A fighting robot's arm hangs on its shoulder servo by a block that turns with the servo's horn and holds the two plates of a fork, one in front and one behind. Measured out from the servo's lug face along the shaft, the gear cover ends at 8 mm, and the horn's disc, 22 across and 2 thick, starts at 14.5 round a 9 mm hub, with four M2 threads on a 17 mm circle, at 45 degrees to the fork's direction. The fork plates are 2 mm thick, 24 wide and 40 apart inside, centred on the shaft, each with two M3x6 screws 18 mm apart at 12.5 mm out; the servo stalls at 2.0 N m, the arm takes knocks of 60 N, and two blocks are needed a year.

The fork's screws reach only 4 mm into the block, and the horn is clamped by four M2 screws alone. At stall each of these carries 2.0 / (4 × 0.0085) = 59 N. Plastic would creep under them and need dowels; aluminium 6061-T6 holds the fork's screws with short threads, and doesn't creep under the heads of the horn's, which bite in the horn itself.

The block is milled to 40 × 24 × 6 mm, which is the fork's inside width and its plates' own. It starts at 9.5 mm, 1.5 clear of the gear cover, and ends at 15.5. The horn is therefore let in by 1 mm, and the hub in its 9.1 mm hole centres it.

The horn's screws come from the servo's side, with heads sunk 2 mm so that they don't touch the cover. The M3 threads lie at mid thickness, 9 mm to each side, and stop short of the horn's seat: drilled 6 mm deep, they end 14 mm from the middle, and the seat reaches 11.1. They are 5 mm deep for the 4 mm of screw.

The part in OpenSCAD (millimetres):

```openscad
// Shoulder block.

$fn = 96;
eps = 0.01;

PLATE = 6;
LEAD_IN = 0.3;
CLEAR = 2.2;        // M2
COUNTERBORE = 4.4;  // M2
PITCH = 0.5;        // M3
TAP_DRILL = 2.5;    // M3
HORN_D = 22;
HORN_T = 2;
HORN_FACE = 16.5;
HORN_CIRCLE = 17;
HUB_D = 9;
HORN_UNDER = HORN_FACE - HORN_T;
ARM_W = 24;
ARM_T = 2;
ARM_SPAN = 40;
ARM_SCREW_Y = 9;
SHOULDER_SCREW = 6;
SHOULDER_BLOCK = 9.5;  // the block's inner face, from the servo's lug face (z = 0)

function grid(x, dx, dy) = [for (i = [-1, 1], j = [-1, 1]) [x + i * dx / 2, j * dy / 2]];

AXIS = [[0, 0]];
HORN_TAPS = grid(0, HORN_CIRCLE / sqrt(2), HORN_CIRCLE / sqrt(2));

// Round holes from their mouth at z0 to z1.
module bore(points, d, z0, z1, lead = 0) {
    for (p = points)
        translate([p[0], p[1], z0])
            mirror([0, 0, z1 < z0 ? 1 : 0]) {
                translate([0, 0, -eps])
                    cylinder(d = d, h = abs(z1 - z0) + eps);
                if (lead > 0)
                    translate([0, 0, -eps])
                        cylinder(r1 = d / 2 + lead + eps, r2 = d / 2, h = lead + eps);
            }
}

// A blind M3 thread along +z from the origin, for a screw that goes in by grip.
module tapped(grip) {
    thread = grip + 2 * PITCH;
    translate([0, 0, -eps]) {
        cylinder(d = 3, h = thread + eps);
        cylinder(d = TAP_DRILL, h = thread + 2 * PITCH + eps);
    }
}

// The hub is the pilot, and four screws from behind hold the horn, which is let in
// where the plate reaches past its underside.
module horn_seat(z0, z1) {
    bore(AXIS, HORN_D + 0.2, z1, HORN_UNDER);
    bore(AXIS, HUB_D + 0.1, HORN_UNDER, z0 - eps, LEAD_IN);
    bore(HORN_TAPS, CLEAR, HORN_UNDER, z0 - eps);
    bore(HORN_TAPS, COUNTERBORE, z0, z0 + HORN_T);
}

// The threads for an arm's front and rear plate, in the ends of a block.
module fork_ends(span, z, screw) {
    for (side = [-1, 1], k = [-1, 1])
        translate([side * span / 2, k * ARM_SCREW_Y, z])
            rotate([0, -side * 90, 0])
                tapped(screw - ARM_T);
}

difference() {
    translate([-ARM_SPAN / 2, -ARM_W / 2, SHOULDER_BLOCK])
        cube([ARM_SPAN, ARM_W, PLATE]);
    horn_seat(SHOULDER_BLOCK, SHOULDER_BLOCK + PLATE);
    fork_ends(ARM_SPAN, SHOULDER_BLOCK + PLATE / 2, SHOULDER_SCREW);
}
```
